The sole of a suction pool cleaner: it slides on the floor, and the water with its dirt enters through it. It is a spare part, fitted by hand without tools.

Measured from the floor up, it goes on a rigid ring whose underside is at 10.5 mm. The ring's rim is 104 mm across up to 11.6 mm, then steps back to 99.6 mm up to 13 mm. The bore is 44 mm. Four round cups, 9.6 mm across, hang to 8.6 mm at radius 38 mm and ±67.5° and ±112.5° from the front; screw heads under them reach down to 6.2 mm. A turning skirt passes above at 13.5 mm, so stay below that and within 116 mm across.

Flow is 4.5 to 6 m³/h, with hard debris up to 8 mm. Liners must not be scratched, and the owner must see when it is worn. Expect rough concrete and chlorine. 30,000 a year, plus spares.

Wear on concrete, no scratches on vinyl and a fit by hand all point to TPU, here about 90 Shore A in a polyether grade. A lip hooks 1.6 mm over the ring's rim, so it stretches only 3% to go on.

Eight slots, 15 mm wide and 9 mm high, pass 8 mm debris until the pad is due for a change, and give about 1150 mm² of inlet when new. They lose height as the sole wears. With wear dimples 3 mm deep they would end 6 mm high, and the pad would miss this need from 1 mm of wear on, in the end by 2 mm. Slots 11 mm high would cut through the seat at 10.5 mm, so the wear dimples are only 0.8 mm deep. The pad is changed sooner for it, while its slots are still 8.2 mm high. The feet between them are alike. Eight recesses match the cups' 45° spacing, so the pad is keyed and right in any of its eight positions.

The outside ramps from radius 47 mm at the floor to 56 mm at 9.5 mm high, so it climbs over ridges. Under the cups 5.5 mm of sole remains. Each foot has a wear dimple 0.8 mm deep. When the dimples are gone, the screw heads are still 5.4 mm clear.

The injection mould parts at the widest line, and the soft lip is stripped off the upper half. That half's outer ring must open before its core, or the lip has no room to stretch by its 1.6 mm.

CAD program (FreeCAD, mm):

```python
"""Foot pad. The ramped sole that slides on the pool's floor; water and dirt enter between its eight feet. It is stretched over the cover's rim by hand
and covers the screws. All feet are alike, and the cover's cups key it in any of them"""

import math

import FreeCAD as App
import Part
from FreeCAD import Vector

FOOT_SCREW_R = 38
INLET_R = 22
COVER_R = 52
COVER_Z = (10.5, 13)
COVER_RIM_T = 1.1
PAD_LIP = 1.6
CUP_D = 9.6
PAD_R, PAD_WIDEST, PAD_SOLE_R, PAD_SOLE_T = 56, 9.5, (29, 47), 5.5
PAD_SLOTS, PAD_SLOT_W, PAD_SLOT_H = 8, 15, 9  # 1150 mm2
WEAR_MARK_R, WEAR_MARK_D, PAD_WEAR = 44, 3, 0.8  # the pad is changed when these dimples are gone, while its slots still pass 8 mm debris


def rounded_rectangle(width, height, radius, center):
    x, y = width / 2 - radius, height / 2 - radius
    arcs = [Part.makeCircle(radius, center + Vector(sx * x, sy * y, 0), Vector(0, 0, 1), start, start + 90)
            for sx, sy, start in ((1, 1, 0), (-1, 1, 90), (-1, -1, 180), (1, -1, 270))]
    edges = []
    for arc, following in zip(arcs, arcs[1:] + arcs[:1]):
        edges += [arc, Part.makeLine(arc.Vertexes[-1].Point, following.Vertexes[0].Point)]
    return Part.Wire(edges)


seat, top = COVER_Z[0], COVER_Z[1] - 0.1
edge, lip = seat + COVER_RIM_T + 0.05, COVER_R - PAD_LIP
half = PAD_SLOT_W / 2
axis = Vector(0, 0, 1)

section = [(PAD_SOLE_R[0], 0), (PAD_SOLE_R[1], 0), (PAD_R, PAD_WIDEST), (PAD_R - 0.2, top), (lip + 0.5, top), (lip, top - 0.5), (lip, edge + 0.25), (COVER_R + 0.05, edge),
           (COVER_R + 0.05, seat), (INLET_R + 2.1, seat), (INLET_R + 2, PAD_WIDEST)]
profile = Part.makePolygon([Vector(r, 0, z) for r, z in section + section[:1]])
pad = Part.Face(profile).revolve(Vector(0, 0, 0), axis, 360)
pad = pad.makeFillet(1.5, [e for e in pad.Edges if isinstance(e.Curve, Part.Circle) and abs(e.CenterOfMass.z) < 0.01])

section = [(-half - 1.1, -1), (half + 1.1, -1), (half, PAD_SLOT_H), (-half, PAD_SLOT_H)]
profile = Part.makePolygon([Vector(INLET_R, y, z) for y, z in section + section[:1]])
slot = Part.Face(profile).extrude(Vector(PAD_R - INLET_R + 1, 0, 0))
slot = slot.makeFillet(1.5, [e for e in slot.Edges if e.CenterOfMass.z > PAD_SLOT_H - 0.01 and e.Length > PAD_SLOT_W + 1])

depth = seat - PAD_SOLE_T
draft = depth * math.tan(math.radians(3))
cup = Part.makeCone(CUP_D / 2 + 0.2 - draft, CUP_D / 2 + 0.2, depth, Vector(FOOT_SCREW_R, 0, PAD_SOLE_T))
pocket = Part.makeLoft([
    rounded_rectangle(3.5 - 2 * draft, 14 - 2 * draft, 1.5 - draft, Vector(PAD_SOLE_R[1], 0, PAD_SOLE_T)),
    rounded_rectangle(3.5, 14, 1.5, Vector(PAD_SOLE_R[1], 0, seat)),
], True, True)
wear_mark = Part.makeCone(WEAR_MARK_D / 2, WEAR_MARK_D / 2 - 0.2, PAD_WEAR, Vector(WEAR_MARK_R, 0, 0))

cuts = []
for k in range(PAD_SLOTS):
    angle = k * 360 / PAD_SLOTS
    cuts.append(slot.rotated(Vector(0, 0, 0), axis, angle))
    for shape in (cup, pocket, wear_mark):
        cuts.append(shape.rotated(Vector(0, 0, 0), axis, angle + 180 / PAD_SLOTS))

result = pad.cut(cuts)
Part.show(result)
```
